The user turns a loaded truck crane by a handle that folds down against the mast when idle. This pin is the handle's hinge.

- It turns in a steel boss on the mast: bore 18 mm, length 66 mm, outside 30 mm.
- On the boss's far face sit a disc spring (12.2 mm bore, 1.65 mm high under its 2.9 kN load), a 2.5 mm washer and an M12 lock nut 14.4 mm high with its locking collar. They give the friction that holds the handle where it is left.
- On the near side the pin joins the handle, a 20 × 4 steel tube cut at 45°. The tube's axis meets the pin's at a right angle, 27 mm from the boss.
- The hand pushes with up to 250 N, parallel to the pin and 468 mm from its axis.
- 1,500 a year, used outdoors.

The hand's push bends the pin with 250 × 468 = 117 Nm where it enters the boss. A solid 17.8 mm journal has 554 mm³, so it sees 211 MPa: fine for S355, which also welds to the handle.

The pin is turned from 20 mm bar. The bar's full diameter is left outside the boss, where it forms a shoulder against the near face and matches the tube. Its end is cut at 45° to meet the tube in a mitre.

The journal is 60 mm long in a 66 mm boss. It must stop short, or the nut would clamp against it and not against the spring. A 4 mm relief follows, turned to 9.4 mm so that the thread can run out, and then the M12 stud, long enough to fill the nut.

The model, in CadQuery:

```python
"""Slewing pin. Its shoulder is at the origin, its mitre above it, and its journal, relief and threaded stud below."""

import cadquery as cq

HANDLE_D = 20
SLEW_OUT = 27
BOSS_BORE, JOURNAL_PLAY, SLEW_JOURNAL_L, SLEW_STUD_L = 18, 0.2, 60, 27
STUD, STUD_LEAD, RELIEF_D, RELIEF_W = 12, 1.5, 9.4, 4  # the slewing pin's M12 end


def tube(d, bore, length):
    return cq.Workplane("XY").circle(d / 2).circle(bore / 2).extrude(length)


pin = (
    cq.Workplane("XY")
    .circle((BOSS_BORE - JOURNAL_PLAY) / 2)
    .extrude(-SLEW_JOURNAL_L)
    .faces("<Z")
    .edges()
    .chamfer(STUD_LEAD)
)
stud = (
    cq.Workplane("XY")
    .circle(STUD / 2)
    .extrude(-(SLEW_JOURNAL_L + SLEW_STUD_L))
    .faces("<Z")
    .edges()
    .chamfer(STUD_LEAD)
)
relief = tube(BOSS_BORE, RELIEF_D, RELIEF_W).translate((0, 0, -SLEW_JOURNAL_L - RELIEF_W))
handle = cq.Workplane("XY").circle(HANDLE_D / 2).extrude(SLEW_OUT + HANDLE_D)
mitre = (
    cq.Workplane("XZ")
    .polyline(
        [
            (-2 * HANDLE_D, SLEW_OUT + 2 * HANDLE_D),
            (2 * HANDLE_D, SLEW_OUT - 2 * HANDLE_D),
            (2 * HANDLE_D, SLEW_OUT + 2 * HANDLE_D),
        ]
    )
    .close()
    .extrude(HANDLE_D, both=True)
)

result = pin.union(stud).cut(relief).union(handle.cut(mitre))
```
